Cover the rear half of the robot's upper drum. The front half ends on the robot's side-to-side centre line, with an outside radius of 250, and the two should read as one cylinder.

Heights are from the floor. A trim ring below ends at 318.5. Above, a deck with a rim radius of about 245.7 presses a 2 mm foam seal outward between 462 and 468. Four supports reach out to radius 246.9 at 105 and 155 degrees each way from the front, from 320 up to 344, each 30 wide.

Two controls must be reached from outside at 124 degrees to the left, 435 and 393 high; the larger has a 26 mm bezel and neither stands past radius 246.

No fastener may show. The top edge gets about 1 mW/cm² of UV-C for 7,500 hours, and the surface is wiped daily and knocked by trolleys. 300 robots a year.

This is half a plain cylinder, so it needs no mould, only a plain round former to cool on. A 3 mm ABS sheet is cut flat with its windows and bent hot to an outside radius of 250. The tooling money can go to covers that really curve two ways.

It runs from 320 to 468: 1.5 above the trim ring, and level with the top of the foam so that water runs off over its edge. Each end stops 1 mm behind the centre line, which gives an even seam to the front half and room for the bend's scatter. The inside radius of 247 leaves 0.1 for glue on the four supports, so nothing shows outside.

Both windows are 28 in diameter, 1 mm clear round the larger bezel. With the controls 4 or more below the surface, a passing trolley can't press them. The light adds up to 27 kJ/cm² at the top edge, so the sheet gets an opaque UV-C barrier coat.

CAD program (build123d, mm):

```python
"""Rear shell."""

import math
from build123d import *

SEAM_GAP = 1


def polar(azimuth, r):
    return (r * math.sin(math.radians(azimuth)), -r * math.cos(math.radians(azimuth)))


def facing(azimuth, r=0, z=0):
    """An upright plane that looks outward at that azimuth; its y points up."""
    return Plane((*polar(azimuth, r), z), x_dir=(*polar(azimuth + 90, 1), 0), z_dir=(*polar(azimuth, 1), 0))


BODY_R = 250
SHEET = 3
INSIDE_R = BODY_R - SHEET
SEAM_Z = 320
RIM_Z = 468
LID_Z = 1458
SWITCH_AZIMUTH = 124
SWITCH_Z = 435
SWITCH_WINDOW = 28
RELEASE_Z = 393


def ring(outer, inner, z0, z1):
    with BuildPart() as part:
        with BuildSketch(Plane.XY.offset(z0)):
            Circle(outer)
            if inner:
                Circle(inner, mode=Mode.SUBTRACT)
        extrude(amount=z1 - z0)
    return part.part


def block(x0, x1, y0, y1, z0, z1):
    return Solid.make_box(x1 - x0, y1 - y0, z1 - z0, Plane((x0, y0, z0)))


def discs(*groups):
    """Round holes as one sketch; each group is (diameter, spots)."""
    with BuildSketch() as sketch:
        for d, spots in groups:
            with Locations(*spots):
                Circle(d / 2)
    return sketch.sketch


def prism(plane, outline, depth, taper=0):
    with BuildPart() as part:
        with BuildSketch(plane):
            add(outline)
        extrude(amount=depth, taper=taper)
    return part.part


with BuildPart() as part:
    add(ring(BODY_R, INSIDE_R, SEAM_Z, RIM_Z))
    add(block(-300, 300, SEAM_GAP, 300, 0, LID_Z), mode=Mode.INTERSECT)
    add(prism(facing(SWITCH_AZIMUTH, 230), discs((SWITCH_WINDOW, [(0, SWITCH_Z), (0, RELEASE_Z)])), 30), mode=Mode.SUBTRACT)  # for main switch and brake release

result = part.part
```
